Between the motor and the strain wave reducer of a robot joint we need a flange that carries the motor shaft's front bearing and keeps the reducer's grease out of the motor. All z from the joint's front face, motor toward +z:

- reducer rim: Ø110, back at z = 37, with an 88 mm bore, an O-ring 91 x 1.5 let into its back, and twelve M4 bolts on Ø102 that pass on into the housing
- housing: seat at z = 42, bore 85.06 behind it
- bearing 35 x 47 x 7, front at z = 32.5; a spring pushes it forward with 180 N
- shaft seal 35 x 42 x 4, front at z = 26.5
- the reducer's fixed cup surrounds it, 62.6 inside; the wave generator ends at z = 13
- motor coils: Ø81, from z = 40.5; motor iron from z = 45

3,000 a year. Reducer, bearing and motor must share one axis.

Everything here is round and has to be concentric, so it is turned from 6061-T6 and then drilled.

Two short pilots do the centring: Ø87.97 in the reducer's rim and Ø85.03 in the housing, each with 0.03 mm of play. The 5 mm rim between them is clamped by the reducer's own bolts, through twelve 4.5 mm holes. Its flat front face closes the reducer's O-ring, which lies inside the bolt holes and keeps grease from creeping out past the pilot.

Bearing and seal sit in a Ø54 boss that reaches forward into the reducer's cup, 4.3 mm clear of it all round. This uses room that is otherwise empty and keeps the joint short. A Ø41 shoulder between the two seats takes the spring's 180 N.

The motor side is recessed to Ø82, so the rear pilot becomes a 1.5 mm ring round the coil ends. They have 0.5 mm of room at the side and 1 mm in front, and the ring stops 1 mm short of the iron. The web left between boss and recess is 3.7 mm.

CAD program (OpenSCAD, mm):

```openscad
// Large front flange.

$fn = 180;

PILOT_PLAY = 0.03;
BOND_PLAY = 0.06;
LEAD = 0.4;
CLEARANCE = 4.5;  // M4

// hat-type strain wave reducer, size 25: 12 M4 on 102 into the housing, 16 M4 on 77 at the output
web = [42, 52];
gear_d = 110;
bolts = 12;
bolt_r = 51;
brim_d = 88;
brim_z = 37;

// motor, shaft and bearings
stator_d = 85;
coil_d = 81;
front_bearing = [35, 47, 7];
front_z = 32.5;
seal = [35, 42, 4];
seal_z = 26.5;
front_boss = 54;
pilot = 2;

LUG_ANGLE = 45;
pilot_d = coil_d + 1;
front_end = front_z + front_bearing[2];
bolt_start = LUG_ANGLE + 180 / bolts;
end = web[0] + pilot;
eps = 0.1;

// The pilot is a ring round the motor's coil ends.
module front_flange_walls() {
    boss_r = front_boss / 2;
    brim_r = (brim_d - PILOT_PLAY) / 2;
    gear_r = gear_d / 2;
    stator_r = (stator_d + BOND_PLAY - PILOT_PLAY) / 2;
    seal_r = seal[1] / 2;
    shoulder_r = (front_bearing[0] + front_bearing[1]) / 4;
    bearing_r = front_bearing[1] / 2;
    pilot_r = pilot_d / 2;
    brim_start = brim_z - 1.2;
    seal_end = seal_z + seal[2];

    polygon([
        // outside
        [boss_r - LEAD, seal_z], [boss_r, seal_z + LEAD], [boss_r, brim_start],
        [brim_r - LEAD, brim_start], [brim_r, brim_start + LEAD], [brim_r, brim_z],
        [gear_r - LEAD, brim_z], [gear_r, brim_z + LEAD],
        [gear_r, web[0] - LEAD], [gear_r - LEAD, web[0]],
        [stator_r, web[0]], [stator_r, end - LEAD], [stator_r - LEAD, end],
        // inside
        [pilot_r + LEAD, end], [pilot_r, end - LEAD], [pilot_r, front_end],
        [bearing_r + LEAD, front_end], [bearing_r, front_end - LEAD], [bearing_r, front_z],
        [shoulder_r + LEAD, front_z], [shoulder_r, front_z - LEAD],
        [shoulder_r, seal_end + seal_r - shoulder_r], [seal_r, seal_end],
        [seal_r, seal_z + LEAD], [seal_r + LEAD, seal_z]
    ]);
}

difference() {
    rotate_extrude() front_flange_walls();
    for (k = [0 : bolts - 1])
        rotate([0, 0, bolt_start + k * 360 / bolts])
            translate([bolt_r, 0, brim_z - eps])
                cylinder(d = CLEARANCE, h = web[0] - brim_z + 2 * eps);
}
```
